A tilting drone camera has a plastic housing that is open in front. This part closes it round the lens and takes the knocks when the drone is set down or stowed.

Datum: lens axis on the housing's front face.
- Housing: 85 mm square with 4 mm corner radii; the part should end flush with it.
- Pillars for 2.9 mm tapping screws at ±38 mm both ways, with pilot holes 12 mm deep. The screws are 13 mm long.
- Lens hood: 59.6 mm across, standing 1 mm proud of the face. It must not be touched, and nothing may narrow its view.
- Rain and dust outdoors; 150 a year.

The hood stands proud and must not be the first thing to hit a wall, so the bezel has to be thicker than 1 mm. I make it 3 mm, which puts the rim 2 mm ahead of the hood. It also leaves 10 mm of each screw in its 12 mm pilot hole.

The opening has two steps. At the back a lip, 1 mm thick, closes to 63 mm and leaves 1.7 mm round the hood when centred. A 60 mm lip would leave 0.2 mm: little room for dust, but too little for the screws' play. A 2.9 mm screw in a 3.4 mm hole lets the bezel shift by 0.25 mm, so it could touch the hood. The camera moves too. Its two M3 screws sit 40 mm apart in 3.4 mm holes, with 0.2 mm of play to each side, and the hood's front is 53 mm ahead of the nearer one, so it can swing 0.2 + 0.4 x 53 / 40 = 0.73 mm sideways. After both shifts 0.72 mm is left for errors in the plastic housing. In front of the hood it opens to 66 mm, so the raised rim stays out of the view.

The gap lets in rain and dust. The camera's lens is sealed, but before it flies outdoors its boards need a 0.05 mm coat of acrylic lacquer against both, with the sockets masked, and the housing two 4 mm drain holes in its floor: one at the back, and one just behind the bezel, where water gathers when the camera looks down. I ask the designers of camera and housing for these; until both are done, the camera stays indoors.

Aluminium 6061 takes knocks on a thin lip better than a printed plastic would. Outline, both steps and the four 3.4 mm holes are milled from one side; the plate is then turned over and faced.

CAD program (CadQuery, mm):

```python
"""Camera bezel."""

import cadquery as cq


def corners(x, y):
    return [(x, y), (-x, y), (-x, -y), (x, -y)]


CLEAR = {3: 3.4, 4: 4.5, 6: 6.4, 8: 8.4}
PLATE = 3
CAMERA_W = 85
WINDOW_D = 66
LIP_D = 63  # 1.7 mm round the lens hood, for the play of bezel and camera
BEZEL_SCREW = 38

bezel = (
    cq.Workplane("XY")
    .rect(CAMERA_W, CAMERA_W)
    .extrude(PLATE)
    .edges("|Z")
    .fillet(4)
)
bezel = bezel.cut(cq.Workplane("XY").circle(LIP_D / 2).extrude(PLATE))
bezel = bezel.cut(cq.Workplane("XY", origin=(0, 0, 1)).circle(WINDOW_D / 2).extrude(PLATE))
bezel = bezel.cut(
    cq.Workplane("XY")
    .pushPoints(corners(BEZEL_SCREW, BEZEL_SCREW))
    .circle(CLEAR[3] / 2)
    .extrude(PLATE)
)

result = bezel
```
